The lid of our laser cutter is a 1 mm steel skin with two large windows, and the strip of skin between them needs support. Design the member that spans it.

It lies against the underside of the skin and runs between the lid's two side rails. These are 20 mm deep, and their facing sides are 1274 mm apart. Measured from the bend where the lid turns down at the front, the rear window's pane begins 80 mm back. Stay clear of both the bend and the pane. Below, 60 mm is free.

The member carries about 25 N from panes and skin, spread along its length. Somebody will also lean on the middle with 150 N. The lid is lifted by hand, so mass counts. It is welded and powder-coated as a whole. One per machine, 600 machines a year.

Leaning decides the section: 150 N at the middle of 1274 mm gives 48 N·m. Rectangular S235 tube, 40 x 20 x 1 mm and laid flat, has a section modulus of about 780 mm³. The stress is 61 MPa and the bar gives 4 mm, which springs back. The steady 25 N bends it only 0.4 mm.

A deeper tube would be stiffer, but 20 mm keeps the bar level with the side rails, so both lie against the skin and weld at one height. The 40 mm width gives the skin a broad seat and leaves room within the 80 mm strip.

The tube is sawn square to 1274 mm and its ends butt on the rails. That closes it, so a 3.5 mm hole at mid-length, in one narrow side, vents it during welding.

The part in CadQuery (millimetres):

```python
"""Lid crossbar."""

import cadquery as cq

X_HOUSING = 680  # inner face of the side housings
GAP = 3  # round the lid, the sill and the tube cover
VENT = 3.5
X_LID = X_HOUSING - GAP
LID_T, LID_TUBE = 1, (40, 20)  # skin, strips and the tubes' wall; the tubes


def box_tube(length, wall, size, radius):
    """Rectangular tube along x, about its middle."""
    outer = cq.Workplane("XY").box(length, *size).edges("|X").fillet(radius)
    inner = (
        cq.Workplane("XY")
        .box(length, size[0] - 2 * wall, size[1] - 2 * wall)
        .edges("|X")
        .fillet(radius - wall)
    )
    return outer.cut(inner)


LID_TUBE_R = 3
CROSSBAR_LENGTH = 2 * (X_LID - LID_TUBE[0])

vent = (
    cq.Workplane("XZ", origin=(0, LID_TUBE[0] / 2, 0))
    .circle(VENT / 2)
    .extrude(LID_T)
)

result = box_tube(CROSSBAR_LENGTH, LID_T, LID_TUBE, LID_TUBE_R).cut(vent)
```
